A speed controller sits in an upturned aluminium case on the flat deck of a drone's motor mount. Its supply and signal wires come up through the deck, and the motor's three leads leave through a notch in the case's rim. Dust and water must stay out of the case.

Datum: the middle of the case.
- Case rim: 60 × 88 mm, corners of 8 mm radius, wall about 2.2 mm.
- Notch in the rim: 41 mm wide and 7.6 mm high, in the middle of one long side. A rubber seal round the motor's leads fills it and presses on the gasket.
- Deck: flat plastic, with a 26 mm round opening in the middle.
- Two metal sleeves, 8 mm across, at 36 mm to either side along the long axis. They hold the case 2.4 mm above the deck.
- Through the opening: a power plug of 10 × 21 mm in the middle, its long side along the case's long side, and three thin signal wires (AWG26, silicone, about 3 mm across together) 9 mm beside it, on the side away from the notch.
- Hosing, crop chemicals, vibration, 0 to 45 °C outside.
- 80,000 a year.

A ring under the rim would leave the 26 mm opening in the deck unsealed, and the wires with it. So the gasket is a whole sheet that closes the case's full face and lets only the wires and the sleeves through.

I cut it from 3 mm EPDM on a steel-rule die. The sleeves fix the gap at 2.4 mm, so the rubber is squeezed by a fifth, and the screws can't crush it further. The outline is 60 × 89 mm, so the narrow rim lands on rubber all round, and so does the leads' seal in the notch.

The plug's opening is 9 × 20 mm, 1 mm less than the plug each way, which stretches the rubber round the plug by 7%. An opening of the plug's own size would have no squeeze on it and would let water in. A 3.5 mm hole takes the signal wires, with 2.75 mm of rubber left between the two. Both lie within the deck's opening. Holes of 8.2 mm pass the sleeves, which must touch the case and not the rubber.

Bare signal wires would lie about 0.5 mm loose in their hole, with gaps between them, and water would pass. So I ask the wiring's designer for a silicone tube on them where they pass the sheet, 10 mm long, with a 3 mm bore and 4 mm across, filled round the wires with neutral-cure silicone sealant. The hole is 0.5 mm smaller than the tube and grips it. Adhesive-lined heat-shrink won't do, since its glue doesn't bond to their silicone.

The model, in build123d:

```python
"""Controller gasket. Closes the whole case, with openings for the supply's plug, the signal wires and the sleeves."""

import math
from build123d import *

ADD = Mode.ADD
CUT = Mode.SUBTRACT
ESC_SCREWS = [(0, 36), (0, -36)]
LIMITER_D = 8
ESC_L = 60
ESC_W = 88
ESC_GASKET_T = 3
SUPPLY_PLUG = (10, 21)
PLUG_GRIP = 0.5  # at each side, the opening is this much smaller than the plug
SIGNAL_PLUG_X = -9


def outline(points, radius=0):
    """A polygon; a third number in a point is that corner's own radius."""
    face = Face(Wire.make_polygon([p[:2] for p in points]))
    for p in points:
        if r := p[2] if len(p) > 2 else radius:
            face = face.fillet_2d(r, [face.vertices().sort_by_distance((*p[:2], 0))[0]])
    return face


def span(x0, x1, y0, y1, radius=0):
    return outline([(x0, y0), (x1, y0), (x1, y1), (x0, y1)], radius)


def oblong(length, width, radius=0, at=(0, 0)):
    return span(at[0] - length / 2, at[0] + length / 2, at[1] - width / 2, at[1] + width / 2, radius)


def pad(sketch, z0, z1, draft=0, mode=ADD, on=Location()):
    """Extrudes a sketch from z0 to z1; it narrows by the draft on the way."""
    facing = sketch.normal_at().Z
    turn = Rot(0 if facing > 0 else 180, 0, 0)
    body = turn * extrude(turn * sketch, abs(z1 - z0), taper=draft, mode=Mode.PRIVATE).solid()
    add(on * Pos(0, 0, z0) * (body if facing * (z1 - z0) > 0 else body.mirror(Plane.XY)), mode=mode)


def posts(spots, d, z0, z1, draft=0, mode=ADD, on=Location()):
    """A pattern of round bosses or cored holes, d across at z0."""
    h, planes = abs(z1 - z0), [Plane((*p[:2], z0), x_dir=(1, 0, 0), z_dir=(0, 0, z1 - z0)) for p in spots]
    tip = d / 2 - h * math.tan(math.radians(draft))
    add([on * (Solid.make_cone(d / 2, tip, h, p) if draft else Solid.make_cylinder(tip, h, p)) for p in planes], mode=mode)


with BuildPart() as gasket:
    pad(oblong(ESC_L, ESC_W + 1, 8), 0, ESC_GASKET_T)
    pad(oblong(*(size - 2 * PLUG_GRIP for size in SUPPLY_PLUG), 1), 0, ESC_GASKET_T, mode=CUT)
    posts([(SIGNAL_PLUG_X, 0)], 3.5, 0, ESC_GASKET_T, mode=CUT)  # grips the 4 mm tube round the signal wires
    posts(ESC_SCREWS, LIMITER_D + 0.2, 0, ESC_GASKET_T, mode=CUT)

result = gasket.part
```
